Needed: a removable lid over the battery bay of a pallet truck, the surface on which people put down gloves and papers. Fitters take it off to reach the battery's plug. x is along the truck, y from its centre, z above the floor, in mm.

- Side plates: outer faces at y = ±390, top edges at z = 868.
- A bulkhead crosses the bay from x = 454 to 464. Its top edge is at z = 908, with M6 threads at y = ±250.
- The neighbouring panels end at x = 261 and begin again at x = 581. The second one has its top at z = 910, and the lid should be level with it.
- A separate vented plate closes the end at x = 262, so that end stays open here.
- No sharp corners along the truck's sides.
- 200 a year.

The bulkhead's edge is at 908 and the top has to be level at 910, so 2 mm sheet fits directly. DC01 rolls cleanly and takes paint well.

One strip makes top and both sides. It is laser cut and rolled at two corners with an inner radius of 22, so nobody brushes against an edge. The sides are flush with the side plates at y = ±390 and stand on their top edges at 868. The middle rests on the bulkhead. With three lines of support, 2 mm is stiff enough for what is laid on it.

The lid runs from x = 262 to 578. That leaves 1 and 3 to the neighbouring panels, so it lifts straight up. Two 6.6 holes above the bulkhead take M6 screws, and nothing else holds it down. Both ends are left open; the vented plate is welded into one of them.

CAD program (CadQuery, mm):

```python
"""Battery lid."""

import cadquery as cq

SIDES = (-1, 1)
HALF = 390
RIM_Z = 868
TOP_Z = 910
BULKHEAD_X = (454, 464)
LID_X = (262, 578)
LID_R = 22
LID_T = 2
LID_SCREW_Y = 250
CLEAR = {3: 3.4, 4: 4.5, 5: 5.5, 6: 6.6, 8: 9, 10: 11, 12: 13.5, 16: 17.5}

length = LID_X[1] - LID_X[0]
height = TOP_Z - RIM_Z
base = cq.Workplane("XY", origin=(LID_X[0], 0, RIM_Z))

inside = (
    base.box(length, 2 * (HALF - LID_T), height - LID_T, centered=(False, True, False))
    .edges("|X and >Z")
    .fillet(LID_R)
)

lid = (
    base.box(length, 2 * HALF, height, centered=(False, True, False))
    .edges("|X and >Z")
    .fillet(LID_R + LID_T)
    .cut(inside)
)

# screw holes into the bulkhead
lid = (
    lid.copyWorkplane(cq.Workplane("XY", origin=(sum(BULKHEAD_X) / 2, 0, TOP_Z)))
    .pushPoints([(0, s * LID_SCREW_Y) for s in SIDES])
    .hole(CLEAR[6])
)

result = lid
```
